The two outer poles of our three-pole breaker each have a crank in a gas-filled housing. This shaft turns that crank by 60° from outside. One design must serve left and right: 400 a year.

Measure from the crank's middle:

- **Crank:** hub 50 mm long and 62 across, held by a 12 mm cross pin.
- **Bearings:** two roller bearings, bore 40, from 62 to 77 mm on each side. Their inner rings are 47 mm across at the rollers, with a 53 mm rib on the crank's side that takes thrust.
- **Closed side:** the housing's cap leaves room up to 90 mm.
- **Drive side:** a gas seal for a 40 mm shaft lies from 78 to 90 mm. A splined hub, 8 x 36 x 40, spans 365 to 475 mm, and the next shaft takes its outer half.

Torque: 12.5 kN of spring force on a 104 mm lever is 1,300 N m for three poles, so 433 N m here. All poles must switch together. The gas inside is at 0.6 MPa; outside it is damp.

Torque and timing shape this shaft. I turn it from quenched and tempered 42CrMo4 and mill the splines. The seal's track, from 78 to 90 mm, is then plunge-ground to Ra 0.2 to 0.4 µm, because the spiral that turning leaves would lead gas out under the lips. Last, I grease the shaft against damp.

- **Middle:** a 46 mm collar carries the crank, so the cross-pin hole weakens a thicker section. Its shoulders locate both bearings. Gas pushes the shaft outward with 0.6 x π x 20² = 754 N, which a shoulder passes to its bearing.
- **Seats:** 40.02 mm under the bearings for a press fit, and 39.96 beyond, so the rings slip over the long end. The seal follows over a plastic sleeve 0.2 mm thick, which keeps the splines' edges from cutting its lips.
- **Splines:** they fill half the hub, up to 419 mm. At their 33 mm root the shear is 16 x 433,000/(π x 33³) = 61 MPa.
- **Timing:** the pin's hole lies in line with a spline and is reamed in a jig that locates on the splines. Each crank then stands at the same angle.
- **Short end:** stops at 80 mm, inside the cap.

Turned end for end, the same shaft fits the other pole.

The model, in CadQuery:

```python
"""Outer shaft."""

import cadquery as cq

PITCH = 840
SHAFT_D = 40
TIGHT = 0.02
SLIP = 0.04
BEARING_X = 62
COUPLING_L = 110
COUPLING_D = 76
CROSS_PIN = 12
SPLINES = 8
SPLINE_W = 7
SPLINE_PLAY = 0.1
SPLINE_FLOOR = 16.5
SPLINE_L = COUPLING_L / 2
SPLINE_CUTTER = 12
DRIVE_X = PITCH / 2
BEARINGS = {"NJ1008": (40, 68, 15, 47), "NJ308": (40, 90, 23, 52), "NJ406": (30, 90, 23, 45)}


def splined_end(body, z0, z1):
    """The cutter runs along both flanks of each spline."""
    side = (SPLINE_W - SPLINE_PLAY + SPLINE_CUTTER) / 2
    middle = (z0 + z1) / 2
    cutter = (
        cq.Workplane("YZ")
        .workplane(offset=SPLINE_FLOOR)
        .pushPoints([(-side, middle), (side, middle)])
        .slot2D(z1 - z0 + SPLINE_CUTTER, SPLINE_CUTTER, 90)
        .extrude(SPLINE_W)
    )
    for k in range(SPLINES):
        body = body.cut(cutter.rotate((0, 0, 0), (0, 0, 1), 360 * k / SPLINES))
    return body


left = 1 - DRIVE_X
right = BEARING_X + 18

r, seat, out = (SHAFT_D - SLIP) / 2, (SHAFT_D + TIGHT) / 2, BEARING_X + BEARINGS["NJ1008"][2]
side = lambda s, end: [(r + 3, s * BEARING_X), (seat, s * BEARING_X), (seat, s * out), (r, s * (out + 0.5)), (r, end - 2 * s), (r - 1, end), (0, end)]

piece = (
    cq.Workplane("XZ")
    .polyline(side(-1, left)[::-1] + side(1, right))
    .close()
    .revolve(360, (0, 0), (0, 1))
)
piece = piece.cut(cq.Workplane("YZ").circle(CROSS_PIN / 2).extrude(COUPLING_D, both=True))
piece = splined_end(piece, left, left + SPLINE_L)

result = piece
```
